- Presses on one pole of a replaceable 3 V cell and feeds a motor: 0.48 A at stall. The same piece serves both poles.
- Datum: the holder's face, with y outward from it, and the cell's mid-length; mm.
- Holder: plastic slot for a strip 4 wide and 0.2 thick, 3.1 deep behind the face and open at its far end, with free room to 4.1. The strip's outer side is 14.3 from mid-length.
- Longest cell ends 13.5 from mid-length; its axis is at y = 8.1. The plus nub is 6.3 across.
- The cell slides in toward the holder and must not catch.
- Ribs beside the contact stand 8.2 apart.
- Force about 4 N on the longest cell.
- One lead is soldered on before fitting.
- −10 to 45 °C; must not corrode.
- 600,000 a year.

A short leaf has to give 4 N and spring back after every change of cell. The strip is 0.2 mm thick and 4 mm wide, and bends over about 7.1 mm. Its stiffness is then about 4.5 N/mm, and 4 N stresses it to 28.4/0.0267 = 1,060 MPa. Hardened spring steel takes that; mild steel or brass would stay bent. Nickel plating keeps the surface conducting and solderable. At 600,000 a year it is stamped in a progressive die.

As fitted, the leaf rises at 7° and touches the pole at its crest, about 7 mm from the holder, well within the nub. Beyond the crest a 2.2 mm tip bends back, so the incoming cell pushes the leaf aside.

The program draws the free shape, as the leaf leaves the die. A leaf stamped to the fitted shape would only touch the longest cell, with no force. So the first bend is 17° instead of 7°: the free crest stands 0.9 mm further in, and 0.9 × 4.5 gives the 4 N. The free tip still ends about 0.5 mm behind the end of the longest cell, which therefore meets the tip's slope and not its edge.

Barbs 0.2 mm high hold the root in its slot. Two wings, 7.8 mm across in all, fit between the ribs. Each has a 0.8 mm hole for the lead, so the piece serves at either pole. The hole in the root pilots the strip in the die.

CAD program (build123d, mm):

```python
"""Cell contact.

y = 0 is the holder's face, with y outward. z = 0 is the strip's outer side,
14.3 from the cell's mid-length, and z runs toward the cell.
"""

from math import cos, radians, sin
from build123d import *

CELL_L = 27.0
STRIP_T, LEAF_W, CONTACT_Z = 0.2, 4.0, 14.3
ROOT_L, BARB_AT, BARB_H, DIE_PILOT_D = 3.8, 1.8, 0.2, 1.5
WING_W, WING_L, WING_HOLE_D, WING_HOLE_AT = 7.8, 1.6, 0.8, 3.0
LEAF_FLAT = 2.0
LEAF_ANGLE, LEAF_PRELOAD = 7, 10  # the leaf's rise as fitted, and how much steeper it stands when free
BEND_R = 1.5
TIP_ANGLE, TIP_L = 50, 2.2
LEAF_RISE = CONTACT_Z - CELL_L / 2 - STRIP_T
LEAF_L = (LEAF_RISE - (2 * BEND_R + STRIP_T) * (1 - cos(radians(LEAF_ANGLE)))) / sin(radians(LEAF_ANGLE))


def contact_root():
    """Barbed root and solder wings of a contact, in the flat."""
    half = LEAF_W / 2
    with BuildSketch(mode=Mode.PRIVATE) as outline:
        Polygon((0, LEAF_FLAT), (0, -ROOT_L), (half - 0.5, -ROOT_L), (half - 0.1, 0.8 - ROOT_L), (half + BARB_H, -BARB_AT),
                (half, -BARB_AT), (half, 0), (WING_W / 2, 0), (WING_W / 2, WING_L), (half, WING_L), (half, LEAF_FLAT), align=None)
        with Locations((WING_HOLE_AT, WING_L / 2)):
            Circle(WING_HOLE_D / 2, mode=Mode.SUBTRACT)
        mirror(about=Plane.YZ)
        with Locations((0, -ROOT_L / 2)):
            Circle(DIE_PILOT_D / 2, mode=Mode.SUBTRACT)
    return outline.sketch


# A leaf that presses on one pole of the cell, drawn free, as it leaves the die
mid_r = BEND_R + STRIP_T / 2
free_angle = LEAF_ANGLE + LEAF_PRELOAD
with BuildPart() as contact:
    extrude(contact_root(), STRIP_T, dir=(0, 0, 1))
    with BuildLine(mode=Mode.PRIVATE) as path:
        rise = JernArc((LEAF_FLAT, STRIP_T / 2), (1, 0), mid_r, free_angle)
        leaf = PolarLine(rise @ 1, LEAF_L, free_angle)
        crest = JernArc(leaf @ 1, leaf % 1, mid_r, -TIP_ANGLE)
        PolarLine(crest @ 1, TIP_L, free_angle - TIP_ANGLE)
    with BuildSketch(Plane.YZ):
        trace(path.line.edges(), STRIP_T)
    extrude(amount=LEAF_W / 2, both=True)

result = contact.part
```
